To keep foam beads of 2.6 mm flying in a toy's clear dome, a rotor must lift them off the chamber floor and throw them up the wall. It sits on a motor spindle 2 mm across that stands 8 mm above the middle of the floor, which is the datum. The floor is flat to a radius of 12.8 mm and then rises 4.6 mm over the next 18.2 mm. The dome's inner wall has a radius of 32.4 mm at the rotor's height. The motor turns at about 4,500 rpm, always counterclockwise seen from above, and has some 0.4 mN m to give. The rotor is in full view. We build 100,000 a year.

Beads that lie still must be picked up from below; a plain upright blade would only push them round. So the foot of each blade is pitched at 35 degrees, with its leading edge 5 mm ahead and 0.5 mm above the floor, following the dish. A 2.6 mm bead cannot slip under it and rides up.

Two blades at 180 degrees balance each other at 4,500 rpm. They are 1.6 mm thick and reach 27.9 mm in radius. That leaves 4.5 mm to the wall, so a bead passes without jamming. Their rounded tops stand about 29 mm above the floor and make the rotor part of the show.

Polypropylene is light and tough, and it is moulded with the parting through the middle of the blades. The 4.4 mm hub starts 0.7 mm above the floor and grips the spindle over 7 mm, above a 0.3 mm lead-in, in a 1.95 mm bore, 0.05 mm under size.

CAD program (FreeCAD, mm):

```python
"""Rotor. Two round blades, whose feet are pitched forward like a fan's: these pass under the beads, and drive them and the air up the wall.
The spindle's axis is z; the datum, the middle of the floor's upper face, lies at z = 81.4."""

import FreeCAD as App
import Part
from FreeCAD import Vector
from math import radians, sin, sqrt, tan

GRIP = 0.05
LEAD_IN = 0.3
PIN = 2
NOSE_D = 6
SPINDLE_L = 9.5
DOME_R = 33.9
FLANGE_R = 34.9
FLANGE_Z = (86, 87.6)
FLOOR_Z = 79.9
FLOOR_RIM = 84.5
ROTOR_R = 28
ROTOR_TOP = 109.5
ROTOR_T = 1.6
SCOOP_X, SCOOP_W, SCOOP_PITCH, SCOOP_GAP = (3, 12.8, 26.4), 5, 35, 0.5   # the pitched foot of each blade, and its gap over the dish


def outline(corners, y=0.0):
    """A closed wire at y through corners (x, z) or (x, z, radius)."""
    pts, arcs = [Vector(p[0], y, p[1]) for p in corners], []
    for k, (p, given) in enumerate(zip(pts, corners)):
        a, b = (pts[k - 1] - p).normalize(), (pts[(k + 1) % len(pts)] - p).normalize()
        half, r = a.getAngle(b) / 2, sum(given[2:])
        arcs.append([p + a * (r / tan(half)), p + (a + b).normalize() * (r / sin(half) - r), p + b * (r / tan(half))] if r else [p])
    edges = []
    for arc, after in zip(arcs, arcs[1:] + arcs[:1]):
        if len(arc) == 3:
            edges.append(Part.Arc(*arc).toShape())
        edges.append(Part.LineSegment(arc[-1], after[0]).toShape())
    return Part.Wire(edges)


def turned(section):
    """A solid of revolution about z, from corners (r, z) or (r, z, radius)."""
    return Part.Face(outline(section)).revolve(Vector(0, 0, 0), Vector(0, 0, 1), 360)


def zbore(z0, z1, d, lead=LEAD_IN):
    """A hole up the axis from its mouth at z0, which has a lead-in, to z1."""
    return turned([(0, z0), (d / 2 + lead, z0), (d / 2, z0 + lead), (d / 2, z1), (0, z1)])


def floor_section():
    """The underside of the dished chamber floor, from its middle outward."""
    return [(NOSE_D / 2 + 0.06, FLOOR_Z), (13, FLOOR_Z), (DOME_R - 3, FLOOR_RIM), (FLANGE_R, FLOOR_RIM)]


def dish_z(r):
    """The height of the dish's face."""
    (_, low), (flat, _), (edge, high), _ = floor_section()
    return low + FLANGE_Z[0] - FLOOR_RIM + max(r - flat + 0.2, 0) * (high - low) / (edge - flat + 0.2)


def scoop_edge(x):
    """The height of a scoop's leading edge."""
    return dish_z(sqrt(x * x + SCOOP_W ** 2)) + SCOOP_GAP


def scoop_part(section):
    """A solid along a blade's foot, from corners (ahead of the blade, above the leading edge)."""
    wires = []
    for x in SCOOP_X:
        pts = [Vector(x, u, scoop_edge(x) + v) for u, v in section]
        wires.append(Part.makePolygon(pts + pts[:1]))
    return Part.makeLoft(wires, True, True)


low, half, rise = dish_z(0) + 0.7, ROTOR_T / 2, tan(radians(SCOOP_PITCH))
heel = (SCOOP_W - 0.6 + half) * rise
corners = [(0, scoop_edge(0) + heel), *((x, scoop_edge(x) + heel) for x in SCOOP_X), (ROTOR_R + 0.6, ROTOR_TOP - 4, 9), (18, ROTOR_TOP + 2.4, 7), (5, 101, 6), (0, 101)]
blade = Part.Face(outline(corners, -half)).extrude(Vector(0, ROTOR_T, 0))
scoop = scoop_part([(SCOOP_W, 0), (SCOOP_W, 0.5), (half, 0.5 + (SCOOP_W - half) * rise), (half, heel + 1), (-half, heel + 1), (-half, heel), (SCOOP_W - 0.6, 0)])
blade = blade.fuse(scoop).removeSplitter()

hub = turned([(0, low), (2.2, low), (2.2, 101.6, 2), (0, 101.6)])
rotor = hub.multiFuse([blade, blade.rotated(Vector(0, 0, 0), Vector(0, 0, 1), 180)]).removeSplitter()
rotor = rotor.cut(zbore(low, FLOOR_Z + SPINDLE_L, PIN - GRIP))

result = rotor.removeSplitter()
Part.show(result)
```
